The hip link joins a walking robot's pelvis to its thigh, and this is its front half. All sizes are from the hip roll axis, which runs front to back, and from the upright plane where the rear half meets it. The pelvis is 32 thick and its rounded underside is 14.2 below the axis. Above the axis and on its inner side, the pelvis has a belt that stands up to 27.5 in front of the plane and comes as near as 14.3 to the axis. The roll drive ends in a metal plate, 16.9 to 19 in front of the plane, from 8.5 above to 14 below the axis and 16 to 21 wide, with M2 threads 11 below and 7.3 to either side. The pitch axis crosses 46 below, in the parting plane. There the thigh is 32 wide with a 13.5 radius, between two 20 mm discs, 16.9 to 19 out; the left one has four M3 threads on a 14 circle. The drive's plate and both discs have a screw head in the middle, 5.6 across and up to 21.4 out. The rear half's screws come at 25.1 below, ±12. Standing on one leg loads the roll axis with 0.7 N m, a blocked joint with 1.5. Both legs use the same piece: 6,000 a year.

Two forks at right angles share one piece, and it carries the robot on one leg, so I mould it in PC-ABS.

The upper cheek begins 16.9 from the parting plane, 0.9 clear of the pelvis. The drive's plate lies in a pocket with 0.05 a side, so its flanks carry torque along with the screws. Both screws lie below the axis, so alone they would carry it as a pair, 14.6 apart: 1.5 / 0.0146 = 103 N each. On the side of a hole that is 103 / (2 x 2.9) = 18 N/mm², and PC-ABS yields at about 50. They bear on 2.9 mm of plastic, with their heads sunk.

Below, the part closes over the thigh from the front. Each cheek holds half of a disc in a half-round pocket, with a 2 mm plate outside it. Two of the left disc's four M3 screws belong to this half.

Between pelvis and thigh a beam about 8 mm high remains. Its upper and lower walls are 1.5 thick, and the two screw posts stand in it, with spigots for the rear half.

CAD program (FreeCAD, mm):

```python
"""Hip link front. From the hip roll axis X points down and Y to the robot's left; Z points forward from the parting plane."""

import math

import FreeCAD as App
import Part
from FreeCAD import Vector

WALL = 1.8
RIB = 1.2
DRAFT = 1.2  # degrees, on skins
RIB_DRAFT = 0.55  # degrees, on ribs, posts and pockets
GAP = 0.9  # between shells that move on each other
FIT = 0.05  # a side, round what a moulding holds
HIP_LINK = 46
M2_CLEAR = 2.2
BARREL = 16  # half the width of a link over its servo
CHEEK = BARREL + GAP  # the inner face of a fork
HORN_TOP = 19
HORN_D = 20
HORN_PCD = 14
HORN_HOLES = [(a * HORN_PCD / 8 ** 0.5, b * HORN_PCD / 8 ** 0.5) for a in (1, -1) for b in (1, -1)]
HORN_SCREW_ROOM, M3_CLEAR, LINK_SEAT, DISH_D = 7, 3.2, HORN_TOP + 2, 20.2  # the plate on a horn, and the dish for its screws' heads
SOCKET_D = 22.8  # the ring round it
WING = [(-8.5, -8.2, 8), (14, -10.6, 3), (14, 10.6, 3), (-8.5, 8.2, 8)]
WING_HOLES, WING_SEAT = [(11, 7.3), (11, -7.3)], HORN_TOP + 2.9
PILOT_D, WELL_D, POST_D, SPIGOT_D, SPIGOT = 1.7, 4.7, 4.6, 4, 1
PILOT_REACH = 17.5  # as far as a core pin may stand
TIE = 7  # how far a boss may reach to the side wall that it is joined to
HIP_ROWS = [(-12.6, -12.6, 12.6, 23.8, 6, 6, 6), (2, -12.6, 12.6, 24, 6, 6, 6), (13, -14.2, 14.2, 24, 6, 6, 6), (21, -17.4, 17.4, 21.8, 7, 7, 6), (25.5, -20.8, 20.8, 18.4, 7, 7, 6), (28.6, -23.6, 23.6, 16, 7, 7, 6), (31.4, -23.6, 23.6, 14.7, 7, 7, 6), (35.5, -22.2, 22.2, 13.8, 6.5, 6.5, 6), (HIP_LINK, -24.2, 24.2, 13.4, 7, 7, 6), (59.6, -24, 24, 13.4, 7, 7, 6)]
HIP_ENDS = (12.6, 12.6, 6), (8, 8, 13.4)
HIP_WINDOW = [(-20, -26, 0), (15.7, -26, 0), (21, -7, 20), (21, 7, 20), (15.7, 26, 0), (-20, 26, 0)]
HIP_FORK = [(28.8, -CHEEK, 5), (80, -CHEEK, 0), (80, CHEEK, 0), (28.8, CHEEK, 5)]
HIP_SCREWS = [(25.1, 12), (25.1, -12)]


def tan(degrees):
    return math.tan(math.radians(degrees))


def through(rows):
    """The curve through rows (x, values ...) that never overshoots them."""
    xs = [r[0] for r in rows]
    rates = [[(v - u) / (b[0] - a[0]) for u, v in zip(a[1:], b[1:])] for a, b in zip(rows, rows[1:])]
    slopes = [rates[0], *([2 * p * q / (p + q) if p * q > 0 else 0 for p, q in zip(a, b)] for a, b in zip(rates, rates[1:])), rates[-1]]

    def at(x):
        k = min(max(sum(v <= x for v in xs) - 1, 0), len(rows) - 2)
        h = xs[k + 1] - xs[k]
        t = min(max((x - xs[k]) / h, 0), 1)
        return [(1 + 2 * t) * (1 - t) ** 2 * a + t * (1 - t) ** 2 * h * p + t * t * (3 - 2 * t) * b + t * t * (t - 1) * h * q
                for a, b, p, q in zip(rows[k][1:], rows[k + 1][1:], slopes[k], slopes[k + 1])]

    return at


def stations(rows, ends, wall=0.0):
    """Evenly spaced sections (x, y0, y1, height, three corner sizes, lean along x) of a body inset by wall, its ends rounded."""
    at, first, last = through(rows), rows[0][0] + wall, rows[-1][0] - wall
    ball = [(wall * math.sin(k * math.pi / 16), wall * math.cos(k * math.pi / 16)) for k in range(-6, 7)]
    fine = []
    for k in range(241):
        x = first + (last - first) * (1 - math.cos(k * math.pi / 240)) / 2
        near = [(at(x + dx), dy) for dx, dy in ball]
        sizes = [min(way * r[i] - dy for r, dy in near) for i, way in enumerate((-1, 1, 1))]
        corners, lean = [max(r - wall, 0.5) for r in at(x)[3:]], 0
        for way, depth, radii in ((1, x - first, ends[0]), (-1, last - x, ends[1])):
            for i, r in enumerate(max(r - wall, 0.5) for r in radii):
                left = math.sqrt(r * r - max(r - depth - 0.07, 0) ** 2)
                sizes[i] -= r - left
                share = min(corners[i] / r, 1)
                corners[i] += (left / r - 1) * r * share ** 3 if share < 1 else left - r
            lean += way * max(1 - depth / max(*radii, 6), 0)
        across = (1 + ((corners[0] + corners[1]) / (0.92 * (sizes[0] + sizes[1]))) ** 8) ** (-1 / 8)
        rise = (1 + (corners[2] / (0.9 * sizes[2])) ** 8) ** (-1 / 8)
        fine.append((x, -sizes[0], sizes[1], sizes[2], corners[0] * across, corners[1] * across, corners[2] * rise, lean))
    run = [0]
    for a, b in zip(fine, fine[1:]):
        run.append(run[-1] + math.hypot(b[0] - a[0], max(abs(v - u) for u, v in zip(a[1:4], b[1:4]))))
    count, along = min(max(round(run[-1] / 2.6), 20), 44), through([(s, *f) for s, f in zip(run, fine)])
    return [along(run[-1] * k / count) for k in range(count + 1)]


def body(rows, ends, wall=0.0):
    """A drafted half body on z = 0, lofted through rows; with wall, the room inside it, open below."""
    sections, floor, slope = [], -1.0 if wall > 0 else 0.0, tan(DRAFT)
    for x, y0, y1, h, r0, r1, rise, lean in stations(rows, ends, wall):
        sides = [[(y + way * (inset + slope * z), z) for inset, z in ((0, floor - 1), (0, h - rise), (0, h - 0.57 * rise), (0.57 * r, h), (r, h))]
                 for y, way, r in ((y0, 1, r0 - slope * h), (y1, -1, r1 - slope * h))]
        points = [Vector(x + lean * slope * z, y, z) for y, z in sides[0] + sides[1][::-1]]
        arch = Part.BSplineCurve()
        arch.buildFromPolesMultsKnots(points, [4, 1, 1, 1, 1, 1, 1, 4], list(range(8)), False, 3)
        sections.append(Part.Wire([arch.toShape(), Part.LineSegment(points[-1], points[0]).toShape()]))
    loft = Part.makeLoft(sections, True, False, False, 8)
    return loft.cut(Part.makeBox(800, 800, 5, Vector(-400, -400, floor - 5))).Solids[0]


def outline(points, grow=0.0, z=0.0):
    """The closed outline through corners (x, y, radius), moved outward by grow."""
    corners = [Vector(p[0], p[1], z) for p in points]
    turn = math.copysign(1, sum(a.x * b.y - a.y * b.x for a, b in zip(corners, corners[1:] + corners[:1])))
    edges, ends = [], []
    for k, corner in enumerate(corners):
        a, b = (corner - corners[k - 1]).normalize(), (corners[(k + 1) % len(corners)] - corner).normalize()
        bend = math.atan2(a.cross(b).z, a.dot(b))
        tip = corner + Vector(a.y + b.y, -a.x - b.x, 0) * (turn * grow / (1 + a.dot(b)))
        r = points[k][2] and max(points[k][2] + grow * turn * math.copysign(1, bend), 0.2)
        reach = r * abs(math.tan(bend / 2))
        ends.append((tip - a * reach, tip + (b - a).normalize() * (r / math.cos(bend / 2) - r), tip + b * reach))
    for k, (start, middle, end) in enumerate(ends):
        if (start - ends[k - 1][2]).Length > 1e-6:
            edges.append(Part.LineSegment(ends[k - 1][2], start).toShape())
        if points[k][2]:
            edges.append(Part.Arc(start, middle, end).toShape())
    return Part.Wire(edges)


def prism(points, z0, z1, grow=0.0, draft=RIB_DRAFT):
    """An outline, true at z0, drawn to z1; with a positive draft it narrows toward +z."""
    return Part.makeLoft([outline(points, grow, z0), outline(points, grow - (z1 - z0) * tan(draft), z1)], True, True)


def rect(x0, y0, x1, y1, r=0.0):
    return [(x0, y0, r), (x1, y0, r), (x1, y1, r), (x0, y1, r)]


def moved(points, x=0.0, y=0.0, angle=0.0):
    """Corners turned by angle about the origin, then shifted."""
    c, s = math.cos(math.radians(angle)), math.sin(math.radians(angle))
    return [(x + p[0] * c - p[1] * s, y + p[0] * s + p[1] * c, *p[2:]) for p in points]


def peg(x, y, d, z0, z1, draft=RIB_DRAFT):
    """A round of diameter d at z0, drawn to z1; with a positive draft it narrows toward +z."""
    low, high = sorted([(z0, d / 2), (z1, d / 2 - (z1 - z0) * tan(draft))])
    height = high[0] - low[0]
    shape = Part.makeCone(low[1], high[1], height) if draft else Part.makeCylinder(d / 2, height)
    shape.Placement = App.Placement(Vector(x, y, low[0]), App.Rotation(Vector(0, 0, 1), math.degrees(math.atan2(0.8, 0.6))))
    return shape


def lying(d, x, y, angle, start, end):
    """A round whose axis lies in z = 0, through (x, y) at angle to X, from start to end along it."""
    way = Vector(math.cos(math.radians(angle)), math.sin(math.radians(angle)), 0)
    down = Vector(0, 0, -1)  # the seam stays below the parting plane
    shape = Part.makeCylinder(d / 2, end - start)
    shape.Placement = App.Placement(Vector(x, y, 0) + way * start, App.Rotation(down, way.cross(down), way))
    return shape


def boss(x, y, d, meet, toward):
    """A boss from the shell's wall down to meet: free, or joined to the side wall toward that angle."""
    if toward is None:
        return peg(x, y, d, meet or -2, 60, -RIB_DRAFT)
    r = d / 2
    shape = [(-r, -r, r), (TIE, -r, 0), (TIE, r, 0), (-r, r, r)]
    return prism(moved(shape, x, y, toward), meet or -2, 60, 0, -RIB_DRAFT)


def post(x, y, meet=0.0, toward=None):
    """The boss for a screw's thread."""
    return boss(x, y, POST_D, meet, toward)


def spigot(x, y, meet=0.0):
    return peg(x, y, SPIGOT_D, meet + 0.5, meet - SPIGOT, -3)


def pilot(x, y, top, meet=0.0):
    return peg(x, y, PILOT_D + 0.1, meet - 2, top)


def cored(room, x, y, meet=0.0):
    """The pilot that cores a post up to the ceiling of the room, or as far as a pin may stand."""
    line = Part.makeLine(Vector(x, y, 0), Vector(x, y, 60))
    ceiling = max(v.Z for v in line.common(room).Vertexes)
    return pilot(x, y, min(ceiling - 0.7, meet + PILOT_REACH), meet)


def well(x, y, meet=0.0, toward=None):
    """The boss for a screw's head."""
    return boss(x, y, WELL_D + 2 * RIB, meet, toward)


def bulkhead(window, thick=1.5):
    """The wall that closes a shell along the window of a fork."""
    return prism(window, -2, 40, thick, -RIB_DRAFT).cut(prism(window, -3, 41, -0.3))


def hip_windows():
    """The room for the pelvis above, and for the thigh below."""
    return [prism(HIP_WINDOW, -2, CHEEK), prism(HIP_FORK, -2, 30)]


def hip_horn_seat(side):
    """Half the pocket for a horn or idler whose axis lies in the parting, half the plate on it, and half its dish"""
    def band(shape, start, end):
        return shape.common(prism(rect(HIP_LINK - 12, side * start, HIP_LINK + 12, side * end), -1, 12, 8.5 * tan(RIB_DRAFT)))

    def bore(d, end=40):
        return lying(d, HIP_LINK, 0, 90 * side, 10, end)

    corner = prism(rect(HIP_LINK - HORN_D / 2 + 0.6, side * 12, HIP_LINK - 3, side * 30), -1, HORN_D / 2 + 0.4)  # cored out beside the pocket
    return [band(bore(HORN_D + 2 * FIT).fuse(corner), CHEEK - 2, HORN_TOP), band(bore(DISH_D), LINK_SEAT, 30), bore(HORN_SCREW_ROOM, LINK_SEAT + 1)]


def hip_horn_holes():
    """The horn lies on the robot's left in both legs, and takes two screws from each half"""
    hole = peg(0, 0, M3_CLEAR, HORN_TOP - 0.5, 30, 0).rotated(Vector(0, 0, 0), Vector(1, 0, 0), -90)
    return [hole.translated(Vector(HIP_LINK + x, 0, z)) for x, z in HORN_HOLES if z > 0]


def wing_hole(x, y):
    """The clear hole for a wing's screw, and the well for its head"""
    return [Part.makeCylinder(M2_CLEAR / 2, 28 - CHEEK, Vector(x, y, CHEEK)),
            Part.makeCone(WELL_D / 2, WELL_D / 2 + 0.1, 28 - WING_SEAT, Vector(x, y, WING_SEAT))]


inside = body(HIP_ROWS, HIP_ENDS, WALL)

blocks = [prism(rect(HIP_LINK - SOCKET_D / 2, s * (CHEEK + 0.5), HIP_LINK + 16, s * 30), -2, 30, 0, -RIB_DRAFT) for s in (1, -1)]
bosses = [post(x, y, toward=0).cut(prism(HIP_FORK, -3, 61, 0.5, 0)) for x, y in HIP_SCREWS]
room = inside.cut([bulkhead(HIP_WINDOW), bulkhead(HIP_FORK), *blocks, *bosses])
wing_wall = prism(rect(-20, -20, WING[1][0] + 1.3, 20), CHEEK - 1, 30, 0, -RIB_DRAFT).cut(prism(WING, CHEEK - 2, 31, -1))
room = room.cut([wing_wall, *[well(*p, CHEEK) for p in WING_HOLES]])
room = room.cut([prism(moved(rect(-4.5, -RIB, 0, RIB), x, y, math.copysign(15, y)), -2, 30, 0, -RIB_DRAFT) for x, y in HIP_SCREWS])

part = body(HIP_ROWS, HIP_ENDS).cut(room)
part = part.cut(hip_windows())
part = part.cut(hip_horn_seat(1) + hip_horn_seat(-1))
part = part.cut(hip_horn_holes())
part = part.fuse([spigot(*p) for p in HIP_SCREWS])
part = part.cut([prism(WING, HORN_TOP, CHEEK - 2, FIT, 1.5), *[cored(inside, *p) for p in HIP_SCREWS]])
part = part.cut([tool for p in WING_HOLES for tool in wing_hole(*p)])

result = part
Part.show(result)
```
